The head of a pipette must turn freely on its handle, yet come off by hand for the autoclave at 121 °C. This ring joins the two. Heights are from the end face of the handle's nose, which has an M18 × 1 thread up to 8 and is the stop for screwing on. The handle's foot begins at 8.5. The head closes round the ring in two halves. Its bores are 15.2 mm, with a 20.4 mm pocket between -6.9 and -4.3, and its top is at -2.5. On the pocket's floor lies a wave washer, 18.6 × 15.3 mm and 1 mm high when fitted, that lifts the ring with 25 N. In use the head pulls down on the ring with up to 132 N. A drive rod of 10.9 mm passes through the middle. Loosening takes about 300 N mm. Yearly need: 5,000.

Steam and a bearing surface in one visible piece lead to PPSU, moulded with an unscrewing core for the thread and side slides for the captive flange.

The lower part is a 15 mm spigot, with 0.1 mm of play all round. Its flange is 20 mm across and lies between -5.9 and -4.3, which leaves exactly the washer's 1 mm below it. The flange is 1.6 mm thick; at its root, 132 N over 75 mm² gives 1.8 MPa of shear. The head's halves close over it, so no clip is needed.

An 11.4 mm bore clears the rod and leaves a 1.8 mm spigot wall. Above, the thread runs from 0 to 7.5, so the ring comes off in 7.5 turns and stays 1 mm short of the handle.

The grip grows from 23.4 to 24.8 mm across. Five flutes give the fingers hold for 300 N mm, about 24 N at the rim.

CAD program (OpenSCAD, mm):

```openscad
// Collar. The end face of the handle's nose, from which the brief counts heights, lies at z = 135.5 here; z points up to the handle.

$fn = 96;

neck_z = 133;
collar_d0 = 23.4;
collar_d1 = 24.8;
collar_z1 = 143;
flutes = 5;
// the head hangs on the swivel flange
spigot_d = 15;
spigot_z0 = 127.3;
neck_bore = 11.4;
swivel_d = 20;
swivel_z0 = 129.6;
swivel_z1 = 131.2;
nose_d = 18;
nose_z = 135.5;

z0 = neck_z + 0.1;
r = spigot_d / 2;
flange = swivel_d / 2;
bore = neck_bore / 2;

// Arc that rounds the convex corner b between its neighbours a and c, counterclockwise.
function rounded(a, b, c, radius, steps = 24) =
    let (
        u = (a - b) / norm(a - b),
        v = (c - b) / norm(c - b),
        half = acos(u * v) / 2,
        centre = b + (u + v) / norm(u + v) * radius / sin(half),
        from = b + u * radius / tan(half) - centre,
        start = atan2(from[1], from[0]),
        sweep = 180 - 2 * half
    )
    [for (i = [0 : steps]) let (t = start + sweep * i / steps) centre + radius * [cos(t), sin(t)]];

// A round boss or hole from start to end.
module peg(start, end, d) {
    way = end - start;
    translate(start)
        rotate([0, acos(way[2] / norm(way)), atan2(way[1], way[0])])
            cylinder(d = d, h = norm(way));
}

module body() {
    foot = [collar_d0 / 2, z0];
    waist = [collar_d1 / 2, collar_z1 - 2.5];
    rim = [collar_d1 / 2 - 0.05, collar_z1];
    rotate_extrude()
        polygon(concat(
            [
                [bore, spigot_z0], [r, spigot_z0],
                [r, swivel_z0], [flange, swivel_z0],
                [flange, swivel_z1], [r, swivel_z1],
                [r, z0]
            ],
            rounded([r, z0], foot, waist, 1.2),
            [waist],
            rounded(waist, rim, [nose_d / 2, collar_z1], 1),
            [
                [nose_d / 2, collar_z1], [nose_d / 2, nose_z],
                [bore + 0.1, nose_z]
            ]
        ));
}

difference() {
    body();
    for (i = [0 : flutes - 1])
        rotate([0, 0, 90 + i * 360 / flutes])
            peg([collar_d0 / 2 + 0.9, 0, z0 - 1], [collar_d1 / 2 + 1.35, 0, collar_z1 - 1.5], 3.4);
}
```
